Please design the cover over the gears of a small robot's joint drive. Origin on the output axis, z along it, x toward the tail.

The middle case ends at z = 6.5, reaches from x = −9.5 to 26, and its two flanks rise outside y = ±8.5. Screws of 1.6 mm run along z at (−7, ±6.6), ending in this cover, and at (23.8, ±6.6), passing through it.

To be held: a flanged bearing, 10 across and 2.5 wide, flange 11.2 x 0.5, inner end at z = 9.7; a 1.5 pin at (9.36, 0.82) ending at z = 12; a 1.2 pin at (17.13, 1.50) ending at z = 10.2. Centres must hold within 0.08. The first pin and the bearing each take about 100 N sideways.

Gears reach z = 9.55 round the output (15.3 across), 9.8 on the first pin, 5.9 on the second. Outside, a cheek sweeps past at z = 14.6, and the arm of the output's horn, which lies in it, at z = 14.3; links lie on z = 11.5 beyond x = 21.4. Grease inside. 340,000 a year.

At 340,000 a year the case is moulded, in PA6-GF30, which is stiff and stands grease. Moulding alone would not place the pins within 0.08, so their holes are cored small and drilled in a jig.

The outside has two levels. It lies at z = 11.5 over nose and tail, and rises to 13.5 between x = 6 and 21.2, where the first pin needs height. That leaves 1.1 to the sweeping cheek and 0.8 to the horn's arm. Plate and end walls are about 1.1 thick, the side walls 0.9 and the step at x = 21.2 only 0.85.

Each pin ends in a blind hole in a boss. The bosses stand in crosses of ribs that run out to thin side walls, which carry the 100 N into the case; a web also ties the first boss to the bearing's seat. The boss faces stop 0.15 above the gears.

The bearing goes in from inside, so its flange rests on a shoulder at z = 10.2 and cannot be pulled out. Tail screws have clearance holes of 1.8, nose screws pilots of 1.3.

The relief round the output gear starts at the split, z = 6.5, and takes 0.03 off the two nose screws' posts from their ends up, so that they draw cleanly from the mould. Started at z = 8.4, it would bite 0.05 into the posts above their ends, which leaves an undercut.

CAD program (build123d, mm):

```python
"""Gear case."""

import math
from functools import cache
from build123d import *

DRAFT = 0.6  # on the straight walls of mouldings
NOSE = 9.5
TAIL = 26
HALF_W = 9.75
NOSE_R = 1.3
CASE_WALL = 1.1
COVER_HALF = 8.45
FACE = 11.5
RAISED = 13.5
SPLIT = 6.5
RAISED_FROM, RAISED_TO = 6, 21.2
TAIL_SCREWS = [(23.8, 6.6), (23.8, -6.6)]
NOSE_SCREWS = [(-7, 6.6), (-7, -6.6)]
POST_D, SMALL_PILOT, SMALL_CLEAR = 3.5, 1.3, 1.8
THIN_WALL, SKIRT_Z = 0.85, 8.5  # ribs and side walls inside the covers
UPPER_SIZE = (6, 10, 2.5)
FLANGE_D = 11.2
BEARING_SEAT = 10.2
PIN_A_ANGLE = 5
PIN_B_Y = 1.5
PIN_A_D, PIN_A_L, PIN_A_Z = 1.5, 14, -2
PIN_B_D, PIN_B_L, PIN_B_Z = 1.2, 10, 0.2
MESHES = [(0.25, 9, 51, -0.5), (0.25, 11, 51, -0.3), (0.3, 9, 43, -0.5), (0.4, 10, 37, -0.5)]  # module, pinion, wheel, the wheel's profile shift
PINION_SHIFT = 0.5
WHEEL_ADDENDUM = 1.1
PINION_TOP = [1.9, 4, 5.9, 9.8]
GEAR_FLOAT = 0.15
GEAR_ROOM = 0.25
CENTRES = [m * ((small + large) / 2 + PINION_SHIFT + shift) for m, small, large, shift in MESHES]
PIN_A = (CENTRES[3] * math.cos(math.radians(PIN_A_ANGLE)), CENTRES[3] * math.sin(math.radians(PIN_A_ANGLE)))
PIN_B = (PIN_A[0] + math.sqrt(CENTRES[1] ** 2 - (PIN_B_Y - PIN_A[1]) ** 2), PIN_B_Y)


def sin(degrees):
    return math.sin(math.radians(degrees))


def cos(degrees):
    return math.cos(math.radians(degrees))


def shape(corners):
    """A closed outline through (x, y) or (x, y, radius) corners."""
    if sum(a[0] * b[1] - a[1] * b[0] for a, b in zip(corners, [*corners[1:], corners[0]])) < 0:
        corners = corners[::-1]
    spots, runs, edges = [Vector(*c[:2]) for c in corners], [], []
    for k, (corner, here) in enumerate(zip(corners, spots)):
        back, on = (spots[k - 1] - here).normalized(), (spots[(k + 1) % len(spots)] - here).normalized()
        r, half = corner[2] if len(corner) > 2 else 0, back.get_angle(on) / 2
        run = r * cos(half) / sin(half)
        runs.append((here + back * run, here + (back + on).normalized() * (r / sin(half) - r), here + on * run, r))
    for (start, middle, end, r), following in zip(runs, [*runs[1:], runs[0]]):
        if r:
            edges.append(Edge.make_three_point_arc(start, middle, end))
        edges.append(Edge.make_line(end, following[0]))
    return Face(Wire(edges))


def rect(x0, x1, y0, y1, r=0):
    return shape([(x0, y0, r), (x1, y0, r), (x1, y1, r), (x0, y1, r)])


def disc(d, x=0, y=0):
    return Face(Wire.make_circle(d / 2, Plane((x, y, 0))))


def prism(outline, z0, z1, draft=0, on=Plane.XY):
    """The outline extruded from z0 to z1 over a plane; it narrows on the way by the draft."""
    with BuildPart() as part:
        extrude(outline, amount=abs(z1 - z0), dir=(0, 0, 1), taper=draft)
        if z1 < z0:
            mirror(about=Plane.XY, mode=Mode.REPLACE)
    return on.offset(z0).location * part.solid()


def pad(outline, z0, z1, draft=0, on=Plane.XY):
    add(prism(outline, z0, z1, draft, on))


def pocket(outline, z0, z1, draft=0, on=Plane.XY):
    add(prism(outline, z0, z1, draft, on), mode=Mode.SUBTRACT)


def holes(d, spots, z0, z1, draft=0, on=Plane.XY):
    add([prism(disc(d, *spot), z0, z1, draft, on) for spot in spots], mode=Mode.SUBTRACT)


def bosses(d, spots, z0, z1, draft=DRAFT, on=Plane.XY):
    add([prism(disc(d, *spot), z0, z1, draft, on) for spot in spots])


def lead_in(d, spots, z, way, size=0.3, on=Plane.XY):
    """A chamfer in the mouth of holes that run from z along way."""
    holes(d + 2 * size + 0.2, spots, z - 0.1 * way, z + way * (size + 0.05), 45, on)


def plane(origin, x_dir, z_dir):
    return Plane(origin=origin, x_dir=x_dir, z_dir=z_dir)


ALONG_Y = plane((0, 0, 0), (0, 0, 1), (0, 1, 0))  # sketch axes z, x
CENTRE = [(0, 0)]


def wheel_d(stage):
    module, _, large, shift = MESHES[stage]
    return module * (large + 2 * (shift + WHEEL_ADDENDUM))


def cover_blank(way):
    return prism(rect(0.07 - NOSE, TAIL - 0.07, -COVER_HALF, COVER_HALF, 0.3), way * SPLIT, way * RAISED, DRAFT)


def cover(back, face):
    """A cover's blank: the two end walls and the stepped plate, from the split outward; face is its height at the nose."""
    wall, step, tail = CASE_WALL, RAISED - CASE_WALL, TAIL - 0.07
    way = -1 if back else 1
    view = lambda corners: shape([(way * c[1], c[0], *c[2:]) for c in corners])
    with BuildPart() as part:
        add(cover_blank(way))
        add(prism(view(stepped(face, -1)), -HALF_W, HALF_W, on=ALONG_Y), mode=Mode.INTERSECT)
        pocket(view([(wall - NOSE, SPLIT - 1), (wall + 0.1 - NOSE, face - wall), (RAISED_FROM + wall, face - wall), (RAISED_FROM + wall + 0.1, step), (RAISED_TO - 0.9, step),
                     (RAISED_TO - 0.85, FACE - wall), (tail - wall - 0.1, FACE - wall), (tail - wall, SPLIT - 1)]), -HALF_W, HALF_W, on=ALONG_Y)
    return part.part


def stepped(face, foot):
    """The cover's outline in x and height: it rises over the gear pins."""
    return [(-NOSE - 0.03, foot), (-NOSE - 0.03, face, NOSE_R), (RAISED_FROM, face), (RAISED_FROM + 0.3, RAISED, 0.5), (RAISED_TO - 0.05, RAISED, 0.3), (RAISED_TO, FACE), (TAIL + 1, FACE), (TAIL + 1, foot)]


def side_walls(x0, x1, z0, z1):
    """Two walls along a cover's open sides, from z0 toward the split."""
    walls = [prism(rect(x0, x1, *sorted((side * (COVER_HALF - THIN_WALL - 0.08), side * HALF_W))), z0, z1, DRAFT) for side in (-1, 1)]
    add([wall & cover_blank(math.copysign(1, z0)) for wall in walls])


PINS = [(PIN_A_D, PIN_A, PIN_A_Z, PIN_A_L), (PIN_B_D, PIN_B, PIN_B_Z, PIN_B_L)]
PIN_BOSS_Z = [PINION_TOP[3] + GEAR_FLOAT, PINION_TOP[2] + GEAR_FLOAT]


def gear_case(stock=0.0):
    """The cover over the gears; stock is what the drill takes out of the pin holes."""
    ceiling, roof, rib = FACE - CASE_WALL + 0.1, RAISED - CASE_WALL + 0.1, THIN_WALL / 2 + 0.08
    (ax, ay), (bx, by), inside = PIN_A, PIN_B, COVER_HALF - 0.4
    with BuildPart() as case:
        add(cover(False, FACE))
        bosses(POST_D, TAIL_SCREWS + NOSE_SCREWS, ceiling, SPLIT)
        bosses(FLANGE_D + 2.6, CENTRE, ceiling, BEARING_SEAT)
        # Each pin's boss stands in a cross of ribs that ends on the side walls; the first is also webbed to the bearing's seat.
        side_walls(3, TAIL - 0.5, ceiling, SKIRT_Z)
        side_walls(RAISED_FROM + 0.6, RAISED_TO - 0.5, roof, ceiling)
        bosses(4, [PIN_A], roof, PIN_BOSS_Z[0])
        bosses(3.3, [PIN_B], roof, PIN_BOSS_Z[1])
        pad(rect(RAISED_FROM + 0.6, ax, ay - 1.5, ay + 1.5), roof, BEARING_SEAT, DRAFT)
        pad(rect(ax - rib, ax + rib, -inside, inside), roof, BEARING_SEAT, DRAFT)
        pad(rect(ax, RAISED_TO - 0.5, by - rib, by + rib), roof, BEARING_SEAT, DRAFT)
        pad(rect(bx - rib, bx + rib, -inside, inside), roof, SKIRT_Z, DRAFT)
        # The output gear's relief starts at the split, as it trims the nose screws' posts and must leave no undercut there.
        holes(wheel_d(3) + 2 * GEAR_ROOM + 0.1, CENTRE, SPLIT, BEARING_SEAT, DRAFT)
        holes(UPPER_SIZE[1] - 0.04, CENTRE, SPLIT, RAISED)
        lead_in(UPPER_SIZE[1], CENTRE, BEARING_SEAT, 1, 0.15)
        for (d, place, foot, length), mouth in zip(PINS, PIN_BOSS_Z):
            holes(d - 2 * stock, [place], mouth, foot + length + 0.3)
            lead_in(d, [place], mouth, 1, 0.2)
        holes(SMALL_CLEAR, TAIL_SCREWS, SPLIT, FACE)
        holes(SMALL_PILOT, NOSE_SCREWS, SPLIT, FACE - 0.85)
    return case.part


@cache
def make_gear_case():
    return gear_case()


result = make_gear_case()
```
